Behind the rear bearing of a lathe spindle, grease has to stay in for 20,000 h, while the shaft turns at up to 4,500 rpm and slides a little as it warms. We want a ring on the shaft that does this without wear.

Datum is the rear face of the bearing's inner ring, 102 mm across, with distances toward the tail. The shaft is 85 mm there. A lock nut, M85 x 2 and 110 mm outside, has its face at 9, and all its clamping force reaches the bearing through your ring. The ring goes on over the nut's thread. The fixed housing surrounds it with a 101 mm throat from 1.5 to 8.

The nut must not pull the bearing ring askew. Allow for 400 pieces a year.

At 4,500 rpm a rubbing lip on a 100 mm ring would run at 3.14 x 0.1 x 75 = 24 m/s, so the seal is a gap. The ring is 100 outside, which leaves 0.5 all round in the throat.

Two grooves, 1.5 wide and 1.5 deep, break up that gap. Both lie at 2.75 to 7.25, inside the throat, where grease creeping along the ring meets their edges and is thrown off.

The ring is also part of the clamped stack. It is 9 long, and both faces are ground parallel, because any taper in it would tilt the bearing ring under the nut's force. The 85.04 bore slides over the thread with little play.

C45 is enough for a ring in plain compression. It is turned from tube, ground on the faces and oiled.

The part in CadQuery (millimetres):

```python
"""Rear labyrinth."""

import cadquery as cq

SLIP = 0.04  # play of caps, spacers and sliding fits, on the diameter
RING_EDGE = 0.4
REAR_ROLLER = (85, 130, 34)
REAR_ROLLER_X = 297
REAR_NUT_X = 340
REAR_RING_X = REAR_ROLLER_X + REAR_ROLLER[2]
REAR_LAND_D = 100
REAR_FINS = (3.5, 6.5)
REAR_FIN_GROOVE = (1.5, 1.5)


def plain_ring(bore, outside, length):
    return (
        cq.Workplane("XY")
        .circle(outside / 2)
        .circle(bore / 2)
        .extrude(length)
        .edges("%CIRCLE")
        .chamfer(RING_EDGE)
    )


ring = plain_ring(REAR_ROLLER[0] + SLIP, REAR_LAND_D, REAR_NUT_X - REAR_RING_X)
for z in REAR_FINS:
    groove = (
        cq.Workplane("XY", origin=(0, 0, z - REAR_FIN_GROOVE[1] / 2))
        .circle(REAR_LAND_D / 2)
        .circle(REAR_LAND_D / 2 - REAR_FIN_GROOVE[0])
        .extrude(REAR_FIN_GROOVE[1])
    )
    ring = ring.cut(groove)

result = ring
```
